- Fills the space between a bought ball caster and the circuit board that forms a robot car's lower deck, so that the car stands level.
- Datum: caster axis at the board's underside; x to the tail, z up.
- The caster's flat top is at z = -6.5. A crown stands 1 mm above it: a 12 mm disc with flats 9.6 mm apart, facing ±y. It must not turn.
- Two 2.2 mm screws come down through the board at y = ±7.5 and thread into the caster.
- The board has 1.6 mm locating holes at (-4.2, 4.6) and (4.2, -4.6).
- Line sensors on both sides have their inner faces at y = ±10.5.
- Load: 32 N upward from the ball when a child presses on the nose.
- Yearly need: 3,000.

This is a spacer 6.5 mm high, and at 32 N strength hardly matters: over at least 75 mm² of section the stress stays under 0.5 MPa. What matters is position, so I mould it in ABS with the locating features built in.

The plan is a 15.2 mm disc with two ears for the screws. The ears end at y = ±10.3, which leaves 0.2 mm to the sensors. A solid block would sink as it cools, so it is cored from below, leaving a 1.5 mm top and walls of about the same thickness.

That hollow has a second job. Its outline follows the caster's crown with 0.1 mm of play all round, and its flats stop the caster from turning. On top, two 1.5 mm pegs, 1.3 mm high with a small lead-in, drop into the board. The screws pass through plain 2.4 mm holes and clamp the whole stack. Outside and hollow both have 1° of draft.

CAD program (FreeCAD, mm):

```python
"""Caster riser. Here z = 0 is its underside, on the caster's flat top; the board's underside is at z = 6.5."""

import math
import FreeCAD as App
import Part
from FreeCAD import Vector

WHEEL_R = 17
MOTOR_H = 10
TAPE_T = 0.2  # keeps each motor's metal off the tracks of the lower deck
LOWER_Z = WHEEL_R + MOTOR_H / 2 + TAPE_T
TAPPING_HOLE = 2.4
DRAFT, ROOT_R = 1, 0.5
PEG_D = 1.5
PEG_H = 1.3
LEAD_IN = 0.3
CUP_R = 7.6
CUP_TOP = 14.5
EAR_Y = 7.5
EAR_R = 2.8
CAP_T, RISER_WALL = 1.2, 1.5
RISER_H = LOWER_Z - CUP_TOP - CAP_T
CROWN_HALF = 4.9
RISER_PEGS = [(-4.2, 4.6), (4.2, -4.6)]


def pegs(places, z=0):
    """Locating pegs with a lead-in, standing on a face at z."""
    pins = []
    for x, y in places:
        pin = Part.makeCylinder(PEG_D / 2, PEG_H, Vector(x, y, z))
        top = [e for e in pin.Edges if e.CenterOfMass.z > z + PEG_H - 0.01]
        pins.append(pin.makeChamfer(LEAD_IN, top))
    return pins


def pilots(places, diameter, depth, z=0):
    """Holes for thread-forming screws, with a lead-in, down from a face at z."""
    pins = []
    for x, y in places:
        pin = Part.makeCylinder(diameter / 2, depth, Vector(x, y, z - depth))
        cone = Part.makeCone(diameter / 2 - LEAD_IN / 2, diameter / 2 + LEAD_IN, 3 * LEAD_IN,
                             Vector(x, y, z - 3 * LEAD_IN))
        pins.append(pin.fuse(cone))
    return pins


def arc(x, y, radius, start, end):
    """An arc about (x, y), between two angles in radians."""
    points = [Vector(x + radius * math.cos(a), y + radius * math.sin(a), 0)
              for a in (start, (start + end) / 2, end)]
    return Part.Arc(*points).toShape()


def both_halves(edges):
    """A closed wire from half an outline and the same half turned about z."""
    return Part.Wire(edges + [e.rotated(Vector(0, 0, 0), Vector(0, 0, 1), 180) for e in edges])


def drafted(plan, height):
    """A plan drawn up from z = 0, narrowing by the draft angle."""
    top = plan(height * math.tan(math.radians(DRAFT)))
    return Part.makeLoft([plan(), top.translated(Vector(0, 0, height))], True, True)


EARS = [(0, -EAR_Y), (0, EAR_Y)]


def caster_plan(inset=0):
    # centre of the root fillet between the cup and an ear
    reach = CUP_R + ROOT_R
    y = (reach**2 - (EAR_R + ROOT_R)**2 + EAR_Y**2) / (2 * EAR_Y)
    x = math.sqrt(reach**2 - y**2)
    cup = math.atan2(y, x)
    ear = math.atan2(y - EAR_Y, x)
    return both_halves([
        arc(0, 0, CUP_R - inset, -cup, cup),
        arc(x, y, ROOT_R + inset, math.pi + cup, math.pi + ear),
        arc(0, EAR_Y, EAR_R - inset, ear, math.pi - ear),
        arc(-x, y, ROOT_R + inset, -ear, -cup),
    ])


def crown_plan(inset=0):
    radius = CUP_R - RISER_WALL
    corner_r = 1.5
    y = CROWN_HALF - corner_r
    x = math.sqrt((radius - corner_r)**2 - y**2)
    side = math.atan2(y, x)
    return both_halves([
        arc(0, 0, radius - inset, -side, side),
        arc(x, y, corner_r - inset, side, math.pi / 2),
        Part.LineSegment(Vector(x, CROWN_HALF - inset, 0), Vector(-x, CROWN_HALF - inset, 0)).toShape(),
        arc(-x, y, corner_r - inset, math.pi / 2, math.pi - side),
    ])


riser = drafted(caster_plan, RISER_H)
ceiling = RISER_H - RISER_WALL
riser = riser.cut(drafted(crown_plan, ceiling))  # cored out from below
riser = riser.makeFillet(ROOT_R, [e for e in riser.Edges if abs(e.CenterOfMass.z - ceiling) < 0.01])
riser = riser.fuse(pegs(RISER_PEGS, RISER_H)).removeSplitter()
riser = riser.cut(pilots(EARS, TAPPING_HOLE, RISER_H, RISER_H))

result = riser
Part.show(result)
```
